A motor's holding brake squeezes a disc between two steel plates. Design the bare disc.

It slides on a steel hub with 24 involute teeth, module 2, 20°: tip diameter 52, root 43, tooth thickness 3.14 on the pitch circle, 10 long. A friction ring, 96 outside, 76 inside and 1.5 thick, is bonded to each face. Three posts 10 thick stand around it on a 54.5 radius from the same axis. The closed plates stand 5.9 apart, and each bond line takes 0.05.

The plates press with 1,380 N and pass up to 59 N m to the hub. When they open, by 0.2 in all, the disc must run free at 3,000 rpm beside a magnetised plate. The place is dry, with some brake dust. Yearly need: 4,000.

With only 0.2 of total clearance, the disc must be flat and parallel, and must not cling to the magnetised plate. Stainless 304 is practically non-magnetic and does not rust on to the hub. The disc is laser-cut, teeth included, and ground on both faces to 2.8, which is what linings and bonds leave of the 5.9.

The outside is 96, equal to the linings, and passes the posts with 1.5 to spare. The inner teeth copy the hub's with 0.3 of play on the pitch circle, so the disc slides freely when the brake opens. They clear the hub's tips by 0.4 and its roots by 1.1.

At 59 N m the teeth carry 59 / 0.024 = 2,460 N. Each flank bears on 3.4 × 2.8 = 9.5 mm². Even if only eight of the 24 teeth touch, the pressure is 32 MPa. The cost of the play is about 0.7° of free movement at the shaft.

The part in FreeCAD (millimetres):

```python
"""Brake disc."""

import math
import FreeCAD as App
import Part
from FreeCAD import Vector

DISC_D = 96
DISC_T = 2.8
MODULE = 2
SPLINES = 24
SPLINE_PLAY = 0.3


def polar(r, angle):
    return Vector(r * math.cos(math.radians(angle)), r * math.sin(math.radians(angle)), 0)


def spline_outline(root, tip, thickness):
    """Involute teeth of 20 degrees between two radii; thickness is taken on the pitch circle. One tooth lies on +x."""
    pitch = MODULE * SPLINES / 2
    base = pitch * math.cos(math.radians(20))
    involute = lambda r: math.tan(a := math.acos(min(base / r, 1))) - a
    half = lambda r: math.degrees(thickness / 2 / pitch + involute(pitch) - involute(r))
    start = max(base, root)
    edges = []
    for k in range(SPLINES):
        middle = 360 / SPLINES * k
        flanks = []
        for side in (-1, 1):
            flank = []
            if root < base:
                flank.append(Part.makeLine(polar(root, middle + side * half(root)), polar(base, middle + side * half(base))))
            flank.append(Part.Arc(*[polar(r, middle + side * half(r)) for r in (start, (start + tip) / 2, tip)]).toShape())
            flanks.append(flank)
        edges += flanks[0]
        edges.append(Part.Arc(polar(tip, middle - half(tip)), polar(tip, middle), polar(tip, middle + half(tip))).toShape())
        edges += reversed(flanks[1])
        edges.append(Part.Arc(polar(root, middle + half(root)), polar(root, middle + 180 / SPLINES), polar(root, middle + 360 / SPLINES - half(root))).toShape())
    return Part.Face(Part.Wire(edges))


HUB_TIP_D = MODULE * (SPLINES + 2)

splines = spline_outline(MODULE * (SPLINES / 2 - 0.7), HUB_TIP_D / 2 + 0.4, MODULE * math.pi / 2 + SPLINE_PLAY)
disc = Part.makeCylinder(DISC_D / 2, DISC_T)

result = disc.cut(splines.extrude(Vector(0, 0, DISC_T)))
Part.show(result)
```
